A rudder shaft links an actuator to a flap on an underwater vehicle. Distances run outward from the bottom of the actuator's socket.

- Socket: 16 mm round with two flats 12 mm apart, 20 mm deep.
- Flap: 16.3 mm bore from 44 to 163.5 mm. Two 6 mm spring pins cross it at 75 and 135 mm, square to the socket's flats.
- Outer bearing: a water-lubricated polymer bush of 16 mm bore, from 164 to 181 mm, which needs 0.15 mm of play. The arm that holds it ends at 200 mm.
- The shaft must go in and out from the outer end, with the flap, bush and actuator in place.
- Torque: 24 N m, with 30 degrees of travel each way. Side load from the flap: 180 N.
- Twelve a year, always in seawater.

Because the shaft slides in through the bush and the flap, no part of it may be thicker than the bush allows. So it has one diameter all along: bright 316 bar, ground to 15.85 mm for the play that the bush needs.

Two flats, 11.9 mm apart and 21 mm long, fit the socket and end 1 mm outside it. This is the weakest place in torsion. Even if only the 11.9 mm round inside the flats counted, 24 N m would give 16 × 24,000 / (π × 11.9³) = 73 MPa, which 316 bears.

Two 6 mm cross holes take the flap's pins, square to the flats, so the flap stands true to the actuator. The shaft is 196 mm long. It runs right through the bush and stops 4 mm inside the arm's end. Chamfers of 0.5 mm spare the polymer as it goes in.

With a plain outer end, the shaft would go in but couldn't be pulled out again: that end lies 4 mm down in the arm and offers nothing to grip. So it has an M6 thread in its middle, 12 mm deep. Once the flap's pins are out, a screw in this thread pulls the shaft.

The model, in CadQuery:

```python
"""Stock: the rudder shaft. Two flats at its root sit in the actuator's socket. z runs outward, and the socket's bottom lies at z = 130."""

import cadquery as cq

PITCH = {3: 0.5, 4: 0.7, 5: 0.8, 6: 1, 8: 1.25, 10: 1.5, 12: 1.75, 16: 1.5}

BOOM_W = 100
BUSH_PLAY = 0.15  # of the bushes that run in water
STOCK_D, STOCK_ENDS, STOCK_FLATS, STOCK_PIN, STOCK_PIN_AT, STOCK_CHAMFER = 16, (130, 326), 12, (6, 30), (205, 265), 0.5
STOCK_PULL = (6, 12)  # thread in the outer end, for the screw that pulls the stock out: size and length
ACTUATOR_H = 79
ACTUATOR_OUT = (28, 21)

STOCK_RUN_D, STOCK_TANG_T, STOCK_TANG = STOCK_D - BUSH_PLAY, STOCK_FLATS - 0.1, BOOM_W / 2 + ACTUATOR_H + ACTUATOR_OUT[1] + 1

stock = (
    cq.Workplane("XY", origin=(0, 0, STOCK_ENDS[0]))
    .circle(STOCK_RUN_D / 2)
    .extrude(STOCK_ENDS[1] - STOCK_ENDS[0])
    .edges("%CIRCLE")
    .chamfer(STOCK_CHAMFER)
)

flats = (
    cq.Workplane("XY", origin=(0, 0, STOCK_TANG))
    .pushPoints([(side * (STOCK_TANG_T + STOCK_D) / 2, 0) for side in (-1, 1)])
    .rect(STOCK_D, 2 * STOCK_D)
    .extrude(-STOCK_TANG)
)

pins = (
    cq.Workplane("YZ")
    .pushPoints([(0, z) for z in STOCK_PIN_AT])
    .circle(STOCK_PIN[0] / 2)
    .extrude(STOCK_D, both=True)
)

pull_d, pull_depth = STOCK_PULL
core, deep = (pull_d - PITCH[pull_d]) / 2, pull_depth + 3 * PITCH[pull_d]
pull_hole = (
    cq.Workplane("XZ", origin=(0, 0, STOCK_ENDS[1]))
    .polyline([
        (0, 1),
        (pull_d / 2, 1),
        (pull_d / 2, -pull_depth),
        (core, -pull_depth),
        (core, -deep),
        (0, -deep - 0.6 * core),
    ])
    .close()
    .revolve(360, (0, 0), (0, 1))
)

result = stock.cut(flats).cut(pins).cut(pull_hole)
```
